- Closes the open end of a robot wrist's round barrel, over a circuit board. It comes off whenever the leads are plugged or unplugged.
- Datum: the barrel's end face and axis.
- The aluminium barrel is 72 mm outside. Its bore is 64 mm, 14 mm deep.
- Three countersunk M3 × 8 screws come in through the barrel's wall, 5.5 mm below the end face and evenly spaced.
- The board is 50 mm across and lies 6.4 mm below the end face. Plugs and leads rise 16 mm from it.
- Outdoors, among twigs that must slide off.
- Ten a year, without a mould.

At ten a year and with no mould, a domed shell with lugs inside suits laser-sintered PA12.

The leads rise 9.6 mm above the barrel's end. The cap is 16 mm high with a 2 mm crown, so its ceiling stands 14 mm up and clears them by 4.4 mm. Outside, a 15 mm radius lets twigs slide off.

A 63.6 mm skirt enters the bore with 0.2 mm to spare all round, and centres the cap. Three lugs reach 11 mm down, to where the screws come in. They are 5.3 mm thick, enough for a 4 mm heat-set insert, because threads cut in nylon would wear with repeated opening. Their inner faces still pass the board's edge with 1.5 mm to spare.

Fitted dry, the cap would let rain creep under the rim and past the screw heads, and through the 0.2 mm gap to the board. So it is bedded on a 2 mm bead of non-setting sealant, laid round the barrel's end face, which is 3.5 mm wide outside the bore's 0.5 mm lead-in, with a dab under each screw head. The sealant stays soft, so the cap still comes off. Bead and dabs are renewed whenever the cap has been off.

The model, in CadQuery:

```python
"""Wrist cap. Covers the J5 driver board; its skirt slides into the wrist's barrel, and three screws hold it there."""

import math
import cadquery as cq

LEAD = 0.5  # lead-in chamfer
SEAT_WALL = 4
WRIST_CAP_H = 16
WRIST_CAP_WALL = 2
CAP_SCREW_Z, CAP_LUG = 5.5, (5.3, 10)  # the wrist cap's three screws, and their lugs: thick, wide
SMALL_D = 72
WRIST_SKIRT_D = SMALL_D - 2 * SEAT_WALL - 0.4


def around(body):
    """Three copies of a body about the z axis; the first is half a step round from the x axis."""
    return cq.Workplane("XY").newObject([body.rotate((0, 0, 0), (0, 0, 1), angle).val() for angle in (60, 180, 300)])


r, skirt, w = SMALL_D / 2, WRIST_SKIRT_D / 2, WRIST_CAP_WALL
outer_r, inner_r = WRIST_CAP_H - 1, 9

# its rim, on z = 0, is bedded in non-setting sealant, and so are the screw heads
cap = (
    cq.Workplane("XZ")
    .moveTo(0, WRIST_CAP_H)
    .lineTo(r - outer_r, WRIST_CAP_H)
    .tangentArcPoint((r, WRIST_CAP_H - outer_r), relative=False)
    .lineTo(r, 0)
    .lineTo(skirt, 0)
    .lineTo(skirt, -4)
    .lineTo(skirt - LEAD, -5)
    .lineTo(skirt - w, -5)
    .lineTo(skirt - w, WRIST_CAP_H - w - inner_r)
    .tangentArcPoint((skirt - w - inner_r, WRIST_CAP_H - w), relative=False)
    .lineTo(0, WRIST_CAP_H - w)
    .close()
    .revolve(360, (0, 0, 0), (0, 1, 0))
)

thick, wide = CAP_LUG
half = math.degrees(wide / 2 / skirt)
lug = (
    cq.Workplane("XZ")
    .polyline([(skirt - thick, 3), (skirt - thick, -2 * CAP_SCREW_Z), (skirt - LEAD, -2 * CAP_SCREW_Z), (skirt, 1 - 2 * CAP_SCREW_Z), (skirt, 3)])
    .close()
    .revolve(2 * half, (0, 0, 0), (0, 1, 0))
    .rotate((0, 0, 0), (0, 0, 1), -half)
)

# for heat-set inserts
hole = (
    cq.Workplane("YZ", origin=(skirt - thick - 1, 0, -CAP_SCREW_Z))
    .circle(1.6)
    .extrude(thick + 1)
    .union(cq.Workplane("YZ", origin=(skirt - 4, 0, -CAP_SCREW_Z)).circle(2).extrude(4 + 1))
)

result = cap.union(around(lug), clean=False).cut(around(hole), clean=False)
```
